In a toggle latch, a lever's round nose presses a sprung seat, which this piece forms. Sizes in mm from the nose's middle when shut; x points away from the springs, z up.
- Nose: radius 3, in two prongs between y = ±6.2 and ±12.5. It lands from above and turns up to 43° under load.
- The seat slides along x on an aluminium hook: floor at z = −5, face at x = −5.9, 25 wide. Travel is 0.4 in and 0.6 out.
- Two disc-spring stacks at y = ±7, 8 outside and 3.2 bore, push with 245 N each. They lie in pockets 3.2 deep; 3.4 holes run on through the hook, 5.2 in all. The discs must stay put when the latch is open.
- A shoulder screw at y = z = 0 retains it: shoulder 4 × 4, head 6.
- Dust and dew. 1,200 a year.

A nose turning under 490 N would wear an aluminium seat, and dew would rust plain steel. I mill this one from 303 stainless and passivate it.

The profile is cut from one side. A ledge reaches 3.5 out below the nose to catch it. A groove of 3.1 radius lets it turn, and a lip above keeps it in.

On the back stand two 3 mm pins, 5 long, milled in one with the body. They carry the discs and run on into the hook's holes, so no disc can drop when the latch is open. At full inward travel they still end inside the hook.

The shoulder screw passes a 4.2 hole. Its head sits in a 7 mm recess between the nose's prongs. The web under the head is 3 thick on a 4 mm shoulder, which leaves exactly the 1.0 of travel.

CAD program (CadQuery, mm):

```python
"""Latch keeper. The lever's nose lands on the ledge and turns in the groove, under the lip; the origin is the nose's middle."""

import math
import cadquery as cq

LEAD_IN = 0.5
NOSE_R = 3
HOOK_W = 25
KEEPER_T, KEEPER_H, KEEPER_LEDGE, KEEPER_LIP, GROOVE_R = 2.5, 10, 3.5, 2, NOSE_R + 0.1  # the steel seat of the lever's nose
KEEPER_IN, KEEPER_OUT = 0.4, 0.6  # its travel from the shut place; passing centre takes 0.2 inward
GUIDE_D = 4
GUIDE_L = 4
GUIDE_HEAD_D = 6
STACK_YS = (-7, 7)
STACK_PIN_D = 3
STACK_PIN_L = 5
CORNER = 1.2

GUIDE_SEAT = GUIDE_L - KEEPER_IN - KEEPER_OUT - KEEPER_T - NOSE_R  # where the screw's head stops the keeper, from the nose's middle

back, half, middle = -NOSE_R - KEEPER_T, KEEPER_H / 2, GROOVE_R - NOSE_R
lip_z = math.sqrt(GROOVE_R**2 - (KEEPER_LIP + middle) ** 2)  # where the groove meets the lip

keeper = (
    cq.Workplane("XZ")
    .moveTo(back, -half)
    .lineTo(KEEPER_LEDGE, -half)
    .lineTo(KEEPER_LEDGE, -GROOVE_R - CORNER)
    .lineTo(KEEPER_LEDGE - CORNER, -GROOVE_R)
    .lineTo(middle, -GROOVE_R)
    .threePointArc((middle - GROOVE_R, 0), (-KEEPER_LIP, lip_z))
    .lineTo(-KEEPER_LIP, half - CORNER)
    .lineTo(-KEEPER_LIP - CORNER, half)
    .lineTo(back, half)
    .close()
    .extrude(HOOK_W / 2, both=True)
)

# the discs stay on them when the latch is open
pins = (
    cq.Workplane("YZ", origin=(back, 0, 0))
    .pushPoints([(y, 0) for y in STACK_YS])
    .circle(STACK_PIN_D / 2)
    .extrude(-STACK_PIN_L)
)
keeper = keeper.union(pins).edges("<X").chamfer(LEAD_IN)

result = keeper.copyWorkplane(cq.Workplane("YZ", origin=(KEEPER_LEDGE, 0, 0))).cboreHole(
    GUIDE_D + 0.2, GUIDE_HEAD_D + 1, KEEPER_LEDGE - GUIDE_SEAT, depth=KEEPER_LEDGE - back
)
```
